This wheel carries the tyre of a toy coach and shows a cream ring round a bright hubcap. Four go on each coach, 400,000 a year.

Distances are from the coach's centre plane.
- The axle ends at 37.2 mm. Its last 8 mm is 2.7 mm in diameter, with a crossed knurl whose crests stand 0.2 mm further, and inboard of that it is 3 mm. The wheel must stop at the right depth by itself.
- The front bearing's outer face is at 22 mm, and 0.4 mm of side play is wanted there. At the rear, a loose spacer fills the longer gap to the bearing.
- The chassis rim lies 3.5 mm below the axle's centre, inboard of 28 mm.
- The tyre is rubber, 8 mm wide with a 16.9 mm bore, centred at 34 mm.
- The hubcap is 14.5 mm across. Its two tabs, 3 mm wide and 7.1 mm from the centre, fold inwards behind the wheel's face.
- The body's skin is at 42 mm.
- Load: 18 N radially, 0.25 N m of drive, and 300 N when it is pressed on.

I mould it in polypropylene, which is tough enough to be pressed over a knurl. The bore is blind: the axle's end meets the 1.2 mm web and sets the depth. The bore grips over 7.2 mm at 2.66 mm diameter, then opens to run free over the thicker axle.

The hub is 6.5 mm across where it grips. Carried on inboard it would pass the chassis rim with only 0.25 mm, so from there it continues as a 5 mm sleeve. The sleeve ends at 22.4 mm, which gives the side play.

The tyre sits on an 18.5 mm rim between the 21.5 mm show ring and a 20.5 mm inner lip. That seat is an undercut, so the mould needs side slides. Six ribs, 0.9 mm thick and 6 mm deep, tie hub to rim and carry the pressing force from the ring. They stand clear of the two slots for the hubcap's tabs. A recess 0.6 mm deep hides the cap's edge.

The part in CadQuery (millimetres):

```python
"""Wheel. z = 0 is the face of the cream ring. The bore is blind, so that the wheel is pressed home to a stop."""

import cadquery as cq

TIN = 0.25
TAB_W = 3
SLOT_PLAY = 0.2
PLAY = 0.1  # between loose pressings and mouldings
EDGE_R = 0.8
WALL, DRAFT = 1.2, 1  # mouldings
TYRE_W = 8
WHEEL_Y = 39
RING_D = 21.5
RING_T = 1
CAP_D = 14.5
RIM_D, RIM_T, LIP_H, LIP_T, CAP_SUNK = 18.5, 0.9, 1, 0.8, 0.6
HUB_D, HUB_SEAT, SLEEVE_D = 6.5, 9, 5  # past its seat the hub runs on as a thinner sleeve, clear of the chassis rim
WHEEL_RIBS, WHEEL_RIB_T, WHEEL_RIB_H = 6, 0.9, 6  # tie the hub to the rim, either side of the hubcap's tabs
AXLE_D = 3
STUB_D = 2.7
STEP_L = 0.3
BRACKET_HALF = 22
HUB_FLOAT = 0.4
HUB_GRIP = 0.04

web, hub = -CAP_SUNK - WALL, BRACKET_HALF + HUB_FLOAT - WHEEL_Y
bore, free, rim, lean = (STUB_D - HUB_GRIP) / 2, AXLE_D / 2 + PLAY, RIM_D / 2, PLAY
lip, recess = -RING_T - TYRE_W - PLAY, CAP_D / 2 + 2 * SLOT_PLAY

wheel = (
    cq.Workplane("XZ")
    .moveTo(bore, -HUB_SEAT)
    .lineTo(free, -HUB_SEAT - STEP_L)
    .lineTo(free + lean, hub)
    .lineTo(SLEEVE_D / 2, hub)
    .lineTo(SLEEVE_D / 2 + lean, -HUB_SEAT - WALL)
    .lineTo(HUB_D / 2 - lean, -HUB_SEAT)
    .lineTo(HUB_D / 2, web)
    .lineTo(rim - RIM_T - lean, web)
    .lineTo(rim - RIM_T, lip - LIP_T)
    .lineTo(rim + LIP_H, lip - LIP_T)
    .lineTo(rim + LIP_H, lip)
    .lineTo(rim, lip)
    .lineTo(rim, -RING_T)
    .lineTo(RING_D / 2, -RING_T)
    .lineTo(RING_D / 2, -EDGE_R)
    .tangentArcPoint((-EDGE_R, EDGE_R))
    .lineTo(recess, 0)
    .lineTo(recess, -CAP_SUNK)
    .lineTo(0, -CAP_SUNK)
    .lineTo(0, web)
    .lineTo(bore, web)
    .close()
    .revolve(360, (0, 0, 0), (0, 1, 0))
)

ribs = (
    cq.Workplane("XY", origin=(0, 0, web))
    .polarArray((HUB_D + RIM_D - RIM_T) / 4, 180 / WHEEL_RIBS, 360, WHEEL_RIBS)
    .rect((RIM_D - HUB_D) / 2, WHEEL_RIB_T)
    .extrude(-WHEEL_RIB_H, taper=DRAFT / 2)
)

cap_slots = (
    cq.Workplane("XY", origin=(0, 0, -CAP_SUNK))
    .rarray(2 * (CAP_D / 2 - TIN * 0.7), 1, 2, 1)
    .rect(4 * TIN, TAB_W + 2 * TIN)
    .extrude(2, both=True)
)

result = wheel.union(ribs).cut(cap_slots)
```
